The swinging half of a current transmitter shuts a 25 mm cable window against the fixed half's flat face, and holds a half-ring core (radii 15.1 and 21.1 mm, 6.5 mm high, underside 7.7 mm up, ends 1.045 mm inside that face) in poured resin. Measured from the window's axis, which lies in that face, and from the back, it turns on a 3.98 mm shoulder 38 mm left, between a lug 4.5 mm up and a screw head 16 mm up, over a 4 x 1.5 mm rubber ring; 30.2 mm right and 8 mm up comes an M3 closing screw (5 mm waist of 2.2 mm, then 3 mm of thread) that must stay in when undone, and at 35.2 mm a tapered socket, 2.8 x 3.8 mm and 2.2 mm deep, levels the halves. Cable pull reaches 100 N away from the fixed half; 20,000 a year.

Play at the hinge would change the magnetic gap. The 4.15 mm pivot hole therefore sits off centre by half its play, so the shoulder bears just as the faces meet; the mould shifts it 0.12 mm further to preload them. A recess leaves the 1.5 mm ring 1.25 mm of height above the lug. That squeezes it by 17%, which takes up end play and brakes the swing.

The closing ear has a 2.7 mm hole. The M3 thread cuts through it once, and the waist then runs free. A pocket 3.4 mm wide and 3.3 mm deep takes the undone thread, so nothing drags on the fixed half. The wedge narrows from 3.6 to 1.2 mm and finds its socket from 1.3 mm off.

PBT-GF30 V0 is injection moulded along the window's axis, with one slide for split face, wedge and pocket. The trough opens to the front for core and resin. Three ribs seat the core, and a closed split wall, 0.9 mm at its thinnest, stops its ends.

The part in FreeCAD (millimetres):

```python
"""Arch."""

import math
import FreeCAD as App
import Part
from FreeCAD import Vector

BORE = 25
WIDTH = 48
DEPTH = 16
WALL = 2.2
BORE_WALL = 2
SPLIT_WALL = 0.9  # closed in both halves, so that no steel lies bare and no resin reaches the split face
FLOOR, FLOOR_R = 1.8, 0.6
DRAFT, ROOM_DRAFT = 0.5, 1
EDGE_R = 0.25
BORE_R, OUTER_R = BORE / 2, WIDTH / 2
ROOM_IN, ROOM_OUT = BORE_R + BORE_WALL, OUTER_R - WALL
LEAN = DEPTH * math.tan(math.radians(DRAFT))
PIVOT = (-38, 0)
BARREL_R, LUG_H = 4.6, 4.5
ARM_GAP, BARREL_GAP = 0.3, 0.1
SHOULDER_D = 3.98
PIVOT_HOLE = 4.15
RECESS_D, RECESS_H = 7.4, 1.25  # the rubber ring's room, from the lug up
EAR_X, EAR_R = 39.2, 4
ARCH_EAR_T = 4.5
CLAMP_X, MID_Z = 30.2, DEPTH / 2
KEEPER_HOLE = 2.7  # the thread cuts its way through this once, and is then captive
POCKET_D, POCKET_L = 3.4, 3.3  # the undone thread draws back into this
PEG_X, PEG_L, PEG_ROOT, PEG_TIP, PEG_H = 35.2, 2, 3.6, 1.2, 2  # a wedge that levels the halves from 1.3 off
CORE_Z = 7.7  # underside of the core, from the back
SEAT_T, SEAT_ANGLES = 1.2, (35, 90, 145)  # ribs under the arch's core
Z_AXIS = Vector(0, 0, 1)


def rect(x0, x1, y0, y1, z):
    return [Vector(x0, y0, z), Vector(x1, y0, z), Vector(x1, y1, z), Vector(x0, y1, z)]


def frustum(low, high):
    """A solid with flat sides between two polygons with parallel edges."""
    sides = [[low[i - 1], low[i], high[i], high[i - 1]] for i in range(len(low))]
    faces = [Part.Face(Part.makePolygon(p + p[:1])) for p in [low, high] + sides]
    return Part.makeSolid(Part.makeShell(faces))


def room():
    """The hollow of a housing, from its rim down to its floor."""
    height = DEPTH - FLOOR
    lean = height * math.tan(math.radians(ROOM_DRAFT))
    base = Vector(0, 0, FLOOR)
    hollow = Part.makeCone(ROOM_OUT - lean, ROOM_OUT, height, base)
    hollow = hollow.cut(Part.makeCone(ROOM_IN + lean, ROOM_IN, height, base))
    hollow = hollow.common(frustum(
        rect(-WIDTH, WIDTH, SPLIT_WALL + lean, WIDTH, FLOOR),
        rect(-WIDTH, WIDTH, SPLIT_WALL, WIDTH, DEPTH)))
    return hollow.makeFillet(FLOOR_R, [e for e in hollow.Edges if e.CenterOfMass.z < FLOOR + 0.01])


def ear():
    """The arch's ear, with its rounded corner. It narrows from the rim toward the back."""
    x, y = EAR_X - EAR_R, ARCH_EAR_T - EAR_R
    low, high = [
        [Vector(0, 0, z), Vector(EAR_X - lean, 0, z), Vector(EAR_X - lean, y, z),
         Vector(x, y, z), Vector(x, ARCH_EAR_T - lean, z), Vector(0, ARCH_EAR_T - lean, z)]
        for z, lean in ((0, LEAN), (DEPTH, 0))]
    corner = Part.makeCone(EAR_R - LEAN, EAR_R, DEPTH, Vector(x, y, 0), Z_AXIS, 90)
    return frustum(low, high).fuse(corner).removeSplitter()


def arm():
    """The round end on the pivot and its bar."""
    z = LUG_H + BARREL_GAP
    lean = (DEPTH - z) * math.tan(math.radians(DRAFT))
    base = Vector(*PIVOT, z)
    # The seam of the barrel lies where the bar runs into it
    barrel = Part.makeCone(BARREL_R - lean, BARREL_R, DEPTH - z, base).rotated(base, Z_AXIS, 90)
    bar = frustum(
        rect(PIVOT[0], -ROOM_OUT, ARM_GAP + lean, BARREL_R - lean, z),
        rect(PIVOT[0], -ROOM_OUT, ARM_GAP, BARREL_R, DEPTH))
    return barrel.fuse(bar).removeSplitter()


def peg(play=0, end_play=0):
    """The wedge on the arch's ear or, with play, its socket."""
    ends = []
    for depth in (0, PEG_H + 2 * play):
        x = (PEG_L + 2 * end_play - 0.1 * depth) / 2
        z = (PEG_ROOT + 2 * play - (PEG_ROOT - PEG_TIP) * depth / PEG_H) / 2
        ends.append([Vector(PEG_X + i * x, -depth, MID_Z + j * z) for i, j in ((-1, -1), (1, -1), (1, 1), (-1, 1))])
    return frustum(*ends)


def arch_ear_hole():
    """The pocket for the closing screw's thread, and the hole that keeps the screw by its waist."""
    base, along = Vector(CLAMP_X, 0, MID_Z), Vector(0, 1, 0)
    pocket = Part.makeCone(POCKET_D / 2 + LEAN / 2, POCKET_D / 2, POCKET_L, base, along)
    return pocket.fuse(Part.makeCylinder(KEEPER_HOLE / 2, ARCH_EAR_T, base, along))


def make_arch(preload=0):
    """As it sits when shut, with the shoulder hard on the near side of its hole. For the mould, preload is 0.12 and sets that hole further off."""
    arch = Part.makeCone(OUTER_R - LEAN, OUTER_R, DEPTH, Vector(0, 0, 0), Z_AXIS, 180)
    arch = arch.fuse(ear()).fuse(arm())
    arch = arch.cut(Part.makeCone(BORE_R, BORE_R + LEAN, DEPTH)).removeSplitter()
    arch = arch.makeFillet(EDGE_R, [e for e in arch.Edges if e.CenterOfMass.z > DEPTH - 0.01])
    arch = arch.cut(room())
    arch = arch.cut(Part.makeCylinder(RECESS_D / 2, RECESS_H, Vector(*PIVOT, LUG_H)))
    hole_at = Vector(PIVOT[0], PIVOT[1] + (PIVOT_HOLE - SHOULDER_D) / 2 + preload, LUG_H + RECESS_H)
    arch = arch.cut(Part.makeCone(PIVOT_HOLE / 2, PIVOT_HOLE / 2 + LEAN, DEPTH, hole_at))

    # Seats of the core
    lean = (CORE_Z - FLOOR) * math.tan(math.radians(ROOM_DRAFT))
    x0, x1, y = ROOM_IN - 0.5, ROOM_OUT + 0.5, SEAT_T / 2
    seat = frustum(
        rect(x0, x1, -y, y, FLOOR),
        rect(x0 + lean, x1 - lean, -y + lean, y - lean, CORE_Z))
    for angle in SEAT_ANGLES:
        arch = arch.fuse(seat.rotated(Vector(0, 0, 0), Z_AXIS, angle))

    arch = arch.cut(arch_ear_hole())
    return arch.fuse(peg()).removeSplitter()


result = make_arch()
Part.show(result)
```
